- Covers the toothed belt on the flat side of a robot's forearm.
- Datum: the elbow axis and the forearm's face; x runs to the wrist axis at 180 mm.
- The forearm is 68 mm wide at the elbow, narrows to 46 mm, and ends in a 28 mm radius round the wrist.
- Its side walls are open, 10 mm deep, at x = 102–126 mm and from 158 mm to the end. These openings must be closed.
- M2.5 threads: (41, ±12) and (121.5, 0).
- Pulley flanges come within 0.9 mm of the face.
- A 37 mm boss stands on the elbow axis, and a 9 mm pin at (−26, 15). The cover must come off with both in place.
- Free height outside the face, where the upper arm passes: 4 mm within 35 mm of the elbow axis, 5.6 mm beyond. With the arm stretched out, nothing lies over the forearm beyond 35 mm. Within it the upper arm leaves 10 mm, and only its 9 mm stop pin, then at (−20, 22), comes as near as 4 mm.
- Humid air; 5 a year.

The boss decides the shape: a closed hole would trap the cover, so its elbow end is a fork. The slot is 41 mm wide. It clears the boss by 2 mm a side, and the pin, whose edge lies 19.5 mm off the centreline, by 1 mm.

The plate follows the forearm's outline and is 3 mm thick. That leaves 1 mm under the 4 mm limit near the elbow. The three M2.5 button heads stand about 1.4 mm higher, but all lie in the deeper zone.

Skirts 2 mm thick and 9.7 mm high drop into the two side openings, with 0.3 mm of play at their ends and edge. Elsewhere the plate is flat, and beyond x = 36 mm it lies on the forearm.

The skirts must rise 9.7 mm to come out, and under the upper arm the plate can rise 2.6 mm at most. So the arm is stretched out first, and the cover is tipped up 5° at its wrist end. The skirts start 118 mm from the upper arm's stop pin and rise at least 118 × tan 5° = 10.3 mm, while the fork stays under the pin. The cover then slides off toward the wrist.

Skirts on a curved outline suit powder printing in PA12, which needs no tool for five a year. The cover is then painted.

CAD program (FreeCAD, mm):

```python
"""Belt cover."""

import math

import FreeCAD as App
import Part
from FreeCAD import Vector

CLEAR = {1.6: 1.8, 2: 2.4, 2.5: 2.9, 3: 3.4, 4: 4.5, 5: 5.5, 6: 6.6, 8: 9}
WALL = 2  # printed covers
BOSS_D = 37
FORE_L = 180
FORE_R = (34, 28)
FORE_T = 56
FORE_STEP = (104, 122)
FORE_NECK = 23
FORE_ELBOW_FLOOR = (4, 10)
BELT_COVER_T, BELT_SKIRTS, BELT_COVER_HOLES = 3, [(102, 126), (158, 212)], [(41, -12), (41, 12), (121.5, 0)]


def span(size, middle=0):
    return (middle - size / 2, middle + size / 2)


def level(points, z):
    return [Vector(x, y, z) for x, y in points]


def block(x, y, z):
    return Part.makeBox(x[1] - x[0], y[1] - y[0], z[1] - z[0], Vector(x[0], y[0], z[0]))


def arc(points, z):
    return Part.Arc(*level(points, z)).toShape()


def prism(edges, reach):
    """Extrudes a closed outline between two heights."""
    return Part.Face(Part.Wire(edges)).extrude(Vector(0, 0, reach[1] - reach[0]))


def oblong(x, width, reach):
    """A slot, round at its far end."""
    r, z = width / 2, reach[0]
    sides = Part.makePolygon(level([(x[1], r), (x[0], r), (x[0], -r), (x[1], -r)], z))
    end = arc([(x[1], -r), (x[1] + r, 0), (x[1], r)], z)
    return prism(sides.Edges + [end], reach)


def fore_outline(reach, inset=0):
    wide, neck, (a, b) = FORE_R[0] - inset, FORE_NECK - inset, [x - 0.3 * inset for x in FORE_STEP]
    r, z = FORE_R[1] - inset, reach[0]
    c = FORE_L - math.sqrt(r**2 - neck**2)  # where the neck meets the round end
    right = Part.makePolygon(level([(0, -wide), (a, -wide), (b, -neck), (c, -neck)], z))
    end = arc([(c, -neck), (FORE_L + r, 0), (c, neck)], z)
    left = Part.makePolygon(level([(c, neck), (b, neck), (a, wide), (0, wide)], z))
    elbow = arc([(0, wide), (-wide, 0), (0, -wide)], z)
    body = prism(right.Edges + [end] + left.Edges + [elbow], reach)
    corners = [
        e for e in body.Edges
        if abs(e.Vertexes[0].Z - e.Vertexes[-1].Z) > 1 and 1 < e.CenterOfMass.x < FORE_L
    ]
    return body.makeFillet(10, corners)


cover = fore_outline((-BELT_COVER_T, FORE_ELBOW_FLOOR[1] - 0.3))
cover = cover.cut(fore_outline((0, FORE_T), WALL))
for x in ((-50, BELT_SKIRTS[0][0] + 0.3), (BELT_SKIRTS[0][1] - 0.3, BELT_SKIRTS[1][0] + 0.3)):
    cover = cover.cut(block(x, span(4 * FORE_R[0]), (0, FORE_T)))
cover = cover.cut(oblong((-2 * FORE_R[0], 0), BOSS_D + 4, (-BELT_COVER_T, 0)))  # forked, to come off past the elbow
for p in level(BELT_COVER_HOLES, -BELT_COVER_T):
    cover = cover.cut(Part.makeCylinder(CLEAR[2.5] / 2, BELT_COVER_T, p))

result = cover.removeSplitter()
Part.show(result)
```
